Stray seed falls through the bed of a tray seeder. Design the drawer that collects it; the operator pulls it out from the front and lifts it away to empty it.

Datum: the front rail's outer face, and the floor of the runners. The rail is 3 mm thick. Its mouth is 246 mm wide, from 0.8 mm below the runner floor to 24 mm above it, with 10 mm top corners. The rear rail's face is 577 mm back.

Two channel runners have inner faces 246.4 mm apart and 14 mm of height. Their top flanges reach 6.5 mm inward and run from 88 to 490 mm back. The drawer must stop at about 450 mm of travel, then come out without tools. A bought knob takes an M6 screw.

The load is a handful of seed, in damp air. Make 25 a year.

This is a shallow tray folded from one blank of 1.5 mm DC01, laser-cut and powder coated. At 25 a year a pressed tray would not repay its tool.

It is 244 mm wide and 577 mm deep, so it shuts against the rear rail. The sides are 13 mm high, with 1 mm of play in the runners. The front is 23 mm high with 8 mm corners, and has a 6.6 mm hole for the knob's screw.

A 3.4 mm hole, 455 mm back, takes an M3 stop screw with its head below. The head meets the front rail after 449 mm. The last 40 mm of the drawer is then still under the flanges. Lifting the front raises the floor about 3 mm at the rail, enough for the head to pass.

The rear wall is 10 mm high and the sides slope down to it over 12 mm, which leads them in under the flanges.

The folded walls do not meet at the four corners: each has an upright slit about 2.1 mm wide, and left open it would let finer seed run out. A 5 mm bead of polyurethane sealant inside each corner closes it, laid after coating, from the floor to the top of the lower wall. It is wiped flush outside, for the runners leave only 1.2 mm on each side.

The part in CadQuery (millimetres):

```python
"""Drawer."""

import cadquery as cq

WIDTH = 580
FRAME_T = 3
DRAWER_W = 244
DRAWER_H = 23
DRAWER_SIDE = 13
THIN = 1.5
DRAWER_STOP_Y = 455
DRAWER_LEAD = (12, 3)


def channel(plane, a, b, height_a, height_b, t):
    """The section of a sheet from a to b with both ends folded up to their heights. The inside radius is one
    thickness."""
    return (
        cq.Workplane(plane)
        .moveTo(a, height_a)
        .lineTo(a, 2 * t)
        .tangentArcPoint((a + 2 * t, 0), relative=False)
        .lineTo(b - 2 * t, 0)
        .tangentArcPoint((b, 2 * t), relative=False)
        .lineTo(b, height_b)
        .lineTo(b - t, height_b)
        .lineTo(b - t, 2 * t)
        .tangentArcPoint((b - 2 * t, t), relative=False)
        .lineTo(a + 2 * t, t)
        .tangentArcPoint((a + t, 2 * t), relative=False)
        .lineTo(a + t, height_a)
        .close()
    )


t, x, depth, (lead, drop) = THIN, DRAWER_W / 2 - 2 * THIN, WIDTH - FRAME_T, DRAWER_LEAD

sides = (
    channel("XZ", -DRAWER_W / 2, DRAWER_W / 2, DRAWER_SIDE, DRAWER_SIDE, t)
    .extrude(-(depth - 4 * t))
    .translate((0, 2 * t, 0))
)
ends = (
    channel("YZ", 0, depth, DRAWER_H, DRAWER_SIDE - drop, t)
    .extrude(x, both=True)
    .edges("|Y and >Z")
    .fillet(8)
)
drawer = sides.union(ends)  # the four open corners are sealed inside after coating

drawer = drawer.cut(cq.Workplane("XZ", origin=(0, 0, 12)).circle(3.3).extrude(2 * t, both=True))

# leads the sides in under the runners' flanges
drawer = drawer.cut(
    cq.Workplane("YZ")
    .polyline([(depth - 2 * t - lead, DRAWER_SIDE), (depth - 2 * t, DRAWER_SIDE - drop), (depth - 2 * t, DRAWER_SIDE)])
    .close()
    .extrude(DRAWER_W, both=True)
)

drawer = drawer.cut(cq.Workplane("XY", origin=(0, DRAWER_STOP_Y, 0)).circle(3.4 / 2).extrude(t))

result = drawer
```
